- Clear guard behind a bench where regulators are tested at 10 bar: it must let people see in, keep hands out, and not shatter if a fitting flies off.
- Datum: table's top surface, at the centre line of the left post.
- Two posts, 40 wide, stand 630 mm apart on centres. A 40 mm beam crosses above them, centred 1,000 mm up. All have a central slot that takes M6 nuts anywhere.
- Neighbouring panes end on the same two posts.
- The table's edge is 12.7 mm thick and flush with the posts; no gap may open there.
- It comes off from outside for service, by one person.
- Indoors, 15 to 35 °C.
- Ten are needed each year.

Acrylic is clear but breaks into shards, so the pane is 5 mm polycarbonate. How it stands up to a flying fitting is still to be tested. It is routed from sheet and drilled.

Two panes must share each 40 mm post. I end this one 3.75 mm short of the post's centre line, so the post's M6 screws pass between neighbours and an 18 mm washer holds the edges of both, with 5 mm on each. The pane itself then needs just two holes, along the top beam.

That makes it 622.5 mm wide. It is 1,028 mm high, from 10 mm below the table's surface, where it laps the edge, to 2 mm under the beam's top.

Polycarbonate grows about 0.065 mm per metre and kelvin. Over 20 K the 340 mm between the holes changes by 0.4 mm, and 7.5 mm holes round M6 screws allow for it.

CAD program (build123d, mm):

```python
"""Middle rear pane, seen from the bench's front: x runs right, y up and z from the pane's outer face toward the bench.

y = 0 is the table's top surface. x = 0 is the bench's left end, 1,380 mm left of the left post's centre line.
"""

from build123d import *

X, Y, Z = Vector(1, 0, 0), Vector(0, 1, 0), Vector(0, 0, 1)
HERE = [(0, 0, 0)]
P = 40
LENGTH = 2400
END_X = (P / 2, LENGTH - P / 2)
GUARD_H, PANE_T, PANE_HOLE = 980, 5, 7.5
REAR_GUARD_X = (1380, 2010)
PANE_SCREW_Z = (70, 490, 910)
REAR_PANE_SCREWS = [(x, z, 0) for x in (*END_X, *REAR_GUARD_X) for z in PANE_SCREW_Z] + [(x, GUARD_H + P / 2, 0) for x in (460, 940, 1520, 1860, 2120)]


def aim(point, way, x=None):
    """A place at point whose z runs along way."""
    way = Vector(way)
    return Plane(Vector(point), x_dir=x or (Y if abs(way.X) > 0.9 else X), z_dir=way).location


def shifted(points, by):
    return [Vector(p) + Vector(by) for p in points]


def block(xs, ys, zs, mode=Mode.ADD):
    with Locations(tuple(sum(v) / 2 for v in (xs, ys, zs))):
        Box(*(abs(v[1] - v[0]) for v in (xs, ys, zs)), mode=mode)


def boss(d, length, points=HERE, way=Z, mode=Mode.ADD):
    with Locations(*[aim(p, way) for p in points]):
        Cylinder(d / 2, length, align=(Align.CENTER, Align.CENTER, Align.MIN), mode=mode)


def drill(d, depth, points=HERE, way=Z, blind=False):
    """Holes from points along way; a blind one ends in the drill's point."""
    boss(d, depth, points, way, Mode.SUBTRACT)
    if blind:
        sink(d, 0, 0.3 * d, shifted(points, way * depth), way)


def sink(wide, narrow, depth, points, way):
    with Locations(*[aim(p, way) for p in points]):
        Cone(wide / 2, narrow / 2, depth, align=(Align.CENTER, Align.CENTER, Align.MIN), mode=Mode.SUBTRACT)


start = REAR_GUARD_X[0] + PANE_HOLE / 2
end = REAR_GUARD_X[1] - PANE_HOLE / 2
holes = REAR_PANE_SCREWS

with BuildPart() as sheet:
    block((start, end), (-10, GUARD_H + P - 2), (0, PANE_T))
    drill(PANE_HOLE, PANE_T, [p for p in holes if start < p[0] < end])

result = sheet.part
```
